Steering of a small field robot: a pinion moves this toothed bar, and with it the slider that pulls the tie rods. Datum: the slider's mounting face, at mid-travel.
- Pinion: module 2, 20 teeth, 20° pressure angle, 10 mm wide, its teeth cut 0.2 mm thinner than half the pitch; its axis is 35 mm from the datum.
- Travel: 28 mm each way. The bar's own ends must stop it against two round posts, whose near sides are 160 mm apart.
- Slider: M4 screws through its plate, 30 mm to each side of the middle.
- Force: 400 N at the teeth at peak torque.
- It runs open, in dust and splash, and works mostly near straight ahead.
- 10 pieces a year.

A few teeth near the middle do nearly all the work, in dust, and the ends take the blows of the stops. So I choose C45 steel, zinc-plated, and not aluminium. The teeth are milled into a bar; for ten pieces that needs only a form cutter.

The posts set the length: 160 - 2 × 28 = 104 mm. The pinion's pitch radius is 20 mm, so the pitch line lies 15 mm from the slider and the tooth tips at 17 mm. Fifteen gaps reach 44 mm to each side, beyond the 28 mm of travel, so the mesh never runs out.

The gaps are cut 0.2 mm wider than half the pitch; with the pinion's thin teeth, that gives the mesh 0.4 mm of backlash. At 400 N, a tooth 10 mm wide sees roughly 400 / (10 × 2 × 0.3) = 67 MPa at its root, low for this steel.

Below the teeth 12.5 mm of bar remain, room for M4 threads 9 mm deep from the back.

CAD program (CadQuery, mm):

```python
"""Rack."""

import math
import cadquery as cq


def both(*points):
    """The points and their mirror images across the centre line."""
    return [(side * x, *rest) for x, *rest in points for side in (1, -1)]


SLIDER_W = 104
MODULE = 2
FACE_W = 10
BACKLASH = 0.2
RACK_H, RACK_GAPS, RACK_SCREW_X = 17, 15, 30


def symmetric(half):
    return half + [(-x, y) for x, y in reversed(half)]


slope, gap = math.tan(math.radians(20)), (math.pi * MODULE / 2 + BACKLASH) / 2
gap_profile = symmetric([(gap + MODULE * slope, MODULE), (gap - 1.25 * MODULE * slope, -1.25 * MODULE)])

# the toothed edge, from right to left
teeth = [
    (((RACK_GAPS - 1) / 2 - i) * math.pi * MODULE + x, RACK_H - MODULE + y)
    for i in range(RACK_GAPS)
    for x, y in gap_profile
]

rack = (
    cq.Workplane("XY")
    .polyline([(-SLIDER_W / 2, 0), (SLIDER_W / 2, 0), (SLIDER_W / 2, RACK_H), *teeth, (-SLIDER_W / 2, RACK_H)])
    .close()
    .extrude(FACE_W)
    .copyWorkplane(cq.Workplane("XZ"))
    .pushPoints(both((RACK_SCREW_X, FACE_W / 2)))
    .hole(4, 9)
)

result = rack
```
